A drone's 5 kg lift battery needs something to lie on. The pack is up to 220 × 190 mm and must stay put at 3 g, which is 150 N. A power switch is screwed down behind it. Volume is 120 a year, and every gram counts.

With x forward from the wing's leading edge, the frame behind has its front face at x = 182. Two keels, 4 mm thick and 56 mm to each side of the middle, run underneath from there; their tops are level. At x = 468 they rise into stops for the pack. The pod is at least 270 mm wide inside.

Two 20 mm straps at x = 290 and x = 420 pass under the floor between the keels. The switch covers x = 192 to 236 and has M3 screws at x = 214, 48.5 mm to each side of the middle, with nuts below.

The keels do the carrying, so the floor only has to span the 108 mm between them. At 150 N the bending is 150 × 0.108 / 8 = 2.0 N m.

I cut it by laser from 3 mm birch plywood, 286 × 150 mm. It ends 0.15 mm short of the keels' stops. Three 50 mm holes on the middle line save weight. They leave 70 mm of wood under a 220 mm pack, with a section modulus of 105 mm³, so the stress is about 19 MPa. That is acceptable for birch plywood whose face grain runs across the floor, from keel to keel, where it bears about 60 MPa. The sheet must be laid that way for cutting: with the grain lengthwise only the thin middle ply carries, and the strength drops to about 10 MPa, which is too little.

The strap slots are 30 × 5 mm and lie 49 mm from the middle. That puts them just inside the keels, with 2.5 mm to spare, so the straps pull close to the supports. The switch's screws have 3.4 mm holes, and their nuts also clear the keels. The pack overhangs the 150 mm width by 20 mm a side, which the keels' position allows.

The model, in FreeCAD:

```python
"""Battery floor. Takes the lift switch and a 12S pack of up to 220 x 190, under two straps and against the keels' stops."""

import FreeCAD as App
import Part
from FreeCAD import Vector

BOND = 0.15
PLY = 3
FRAME_PLY = 4
CLEAR = {2.2: 2.4, 3: 3.4, 3.5: 3.8, 4: 4.5, 5: 5.5, 6: 6.6}  # clearance holes
FRONT_FRAME_X = 178
BAY_FRAME_X = 480
FLOOR_Z = 318
FLOOR_WIDTH = 150
STRAP = (20, 1.2)
PACK_STOP = (12, 22)
PACK_STRAP_XS = (290, 420)
LIFT_SWITCH = (44, 90, 22)
LIFT_SWITCH_X = 214
EAR = (7, 2)
KEEL_Y = 56


def steps(first, last, pitch):
    count = max(round(abs(last - first) / pitch), 1)
    return [first + (last - first) * k / count for k in range(count + 1)]


def round_holes(holes):
    """Holes of two coordinates and a diameter."""
    return [Part.makeCylinder(d / 2, PLY, Vector(u, v, FLOOR_Z)) for u, v, d in holes]


def slot(x, y, length, width):
    r = width / 2
    h = length / 2 - r
    a, b = Vector(x - h, y - r, FLOOR_Z), Vector(x + h, y - r, FLOOR_Z)
    c, d = Vector(x + h, y + r, FLOOR_Z), Vector(x - h, y + r, FLOOR_Z)
    wire = Part.Wire([
        Part.LineSegment(a, b).toShape(),
        Part.Arc(b, Vector(x + h + r, y, FLOOR_Z), c).toShape(),
        Part.LineSegment(c, d).toShape(),
        Part.Arc(d, Vector(x - h - r, y, FLOOR_Z), a).toShape(),
    ])
    return Part.Face(wire).extrude(Vector(0, 0, PLY))


def strap_slots(xs):
    """A strap at each x passes under a floor between the keels."""
    return [slot(x, y, STRAP[0] + 10, 5) for x in xs for y in (KEEL_Y - 7, 7 - KEEL_Y)]


LIFT_SWITCH_HOLE = (LIFT_SWITCH[1] + EAR[0]) / 2

x0, x1 = FRONT_FRAME_X + FRAME_PLY, BAY_FRAME_X - PACK_STOP[0] - BOND
floor = Part.makeBox(x1 - x0, FLOOR_WIDTH, PLY, Vector(x0, -FLOOR_WIDTH / 2, FLOOR_Z))
floor = floor.makeFillet(3, [e for e in floor.Edges if e.BoundBox.ZLength > PLY / 2])
cutouts = strap_slots(PACK_STRAP_XS)
cutouts += round_holes([*((x, 0, 50) for x in steps(*PACK_STRAP_XS, 65)), *((LIFT_SWITCH_X, y, CLEAR[3]) for y in (LIFT_SWITCH_HOLE, -LIFT_SWITCH_HOLE))])
floor = floor.cut(cutouts)

result = floor
Part.show(result)
```
